- Job: end three hoses over the wash tray of a robot mop's station. One feeds clean water, one returns spills, one sucks the sump dry.
- Datum: the deck's top, midway between its two screw points, which are 38 mm apart. Forward is toward the tray; left and right are as seen from there.
- Clean water must fall 29.5 mm forward, on the middle, into a 5 mm gutter whose rim is 8 mm below the deck.
- Spills fall 14.5 mm forward and 8 mm left. Suction is 14.5 mm forward and 8 mm right, where the sump floor is 22 mm below the deck.
- Hoses are 5.6 mm outside and 4 mm inside. They come from behind through a wall 5.5 mm back, whose opening is 26 mm wide and 12.2 mm high.
- A robot's belly passes 14 mm above the deck.
- Suction reaches 15 kPa; water is dirty.
- 100,000 a year.

Three outlets in fixed places and three hoses from one side suggest a single block with crossing bores. I mould it in ABS: the mould opens vertically, and one slide draws all three horizontal bores from behind.

The body is 25 mm wide and 12 mm high, so it passes the wall opening and stays 2 mm under the robot. Each hose is bonded into a socket 10 mm deep, which its draft narrows from 5.6 mm at the mouth to 5.35 mm. A 4.4 mm bore leads on from there and narrows to 4 mm, or to 3.7 mm for the clean water, whose bore is the longest. Clean water and spills drop through 3 mm holes.

The suction tube has a bore of 4 mm at its foot, which narrows to 3.4 mm at the top, and ends 1.5 mm above the sump floor, so little water stays behind. A narrow nose, 8.4 mm wide, carries the clean water out to the gutter.

The lowest 3 mm of the body is hollow with 1.6 mm walls. Two ears, 2 mm thick, take the screws.

The part in FreeCAD (millimetres):

```python
"""Wash head. It ends three hoses: clean water falls into the tray's gutters, spills fall into the sump, and its tube sucks the sump dry.
The brief's datum lies at (0, 130.5, 26); z is up, and the tray lies toward -y."""

import math
import FreeCAD as App
import Part
from FreeCAD import Vector

WALL, THIN, DRAFT = 2, 1.6, 0.6
CLEAR_D = 3.2
BASE_Z = 26
BASIN_Z = 4
WASH_AT, SPILL_AT, PICKUP_AT, HEAD_X, HEAD_BACK, HEAD_Z, HEAD_H, HEAD_SCREWS = (0, 101), (-8, 116), (8, 116), 12.5, 141, 33.5, 9, [(-19, 130.5), (19, 130.5)]
HOSE_D = 5.6
HOSE_BORE = 4


def inset(length):
    """How far a drafted wall leans in over a length."""
    return length * math.tan(math.radians(DRAFT))


def rect(x0, x1, y0, y1, z, grow=0):
    x0, x1, y0, y1 = x0 - grow, x1 + grow, y0 - grow, y1 + grow
    return Part.makePolygon([Vector(x0, y0, z), Vector(x1, y0, z), Vector(x1, y1, z), Vector(x0, y1, z), Vector(x0, y0, z)])


def slot(a, b, width, z):
    """The outline of a slot that runs along +y from a to b."""
    r = width / 2
    a, b = Vector(*a, z), Vector(*b, z)
    side, end = Vector(r, 0, 0), Vector(0, r, 0)
    return Part.Wire([
        Part.LineSegment(a + side, b + side).toShape(),
        Part.Arc(b + side, b + end, b - side).toShape(),
        Part.LineSegment(b - side, a - side).toShape(),
        Part.Arc(a - side, a - end, a + side).toShape(),
    ])


def drafted_pin(d, start, end):
    """A round pin, d wide at its start, that narrows by the draft on its way."""
    axis = end - start
    return Part.makeCone(d / 2, d / 2 - inset(axis.Length), axis.Length, start, axis)


def head_bores():
    """A socket for each hose, and the bore from it to its opening."""
    bores = []
    for x, y in (WASH_AT, SPILL_AT, PICKUP_AT):
        socket = drafted_pin(HOSE_D, Vector(x, HEAD_BACK + 2, HEAD_Z), Vector(x, HEAD_BACK - 10, HEAD_Z))
        bore = drafted_pin(HOSE_BORE + 0.4, Vector(x, HEAD_BACK - 9, HEAD_Z), Vector(x, y - 2.5, HEAD_Z))
        bores.append(socket.fuse(bore))
    return bores


under, top = HEAD_Z - HEAD_H / 2, HEAD_Z + HEAD_H / 2


def plan(grow, z):
    return [
        rect(-HEAD_X, HEAD_X, PICKUP_AT[1] - 4.5, HEAD_BACK, z, grow),
        slot(WASH_AT, (0, PICKUP_AT[1]), 8.4 + 2 * grow, z),
    ]


block, nose = [Part.makeLoft([low, high], True, True) for low, high in zip(plan(0, BASE_Z), plan(-inset(top - BASE_Z), top))]
head = block.fuse(nose).removeSplitter()
for outline in plan(-THIN, BASE_Z):
    head = head.cut(Part.Face(outline).extrude(Vector(0, 0, under - BASE_Z)))

for x, y in HEAD_SCREWS:
    x0, x1 = sorted((math.copysign(HEAD_X - 1, x), x * 1.22))
    ear = Part.makeBox(x1 - x0, 9, WALL, Vector(x0, y - 4.5, BASE_Z))
    ear = ear.makeFillet(2, [e for e in ear.Edges if e.BoundBox.ZLength > WALL / 2])
    head = head.fuse(ear).removeSplitter()
    head = head.cut(Part.makeCylinder(CLEAR_D / 2, WALL, Vector(x, y, BASE_Z)))

head = head.fuse(drafted_pin(HOSE_BORE + 3.6, Vector(*PICKUP_AT, under), Vector(*PICKUP_AT, BASIN_Z + 1.5))).removeSplitter()
head = head.cut(drafted_pin(HOSE_BORE, Vector(*PICKUP_AT, BASIN_Z + 1.5), Vector(*PICKUP_AT, HEAD_Z)))
for at in (WASH_AT, SPILL_AT):
    head = head.cut(drafted_pin(HOSE_BORE - 1, Vector(*at, under), Vector(*at, HEAD_Z)))
for bore in head_bores():
    head = head.cut(bore)

result = head.removeSplitter()
Part.show(result)
```
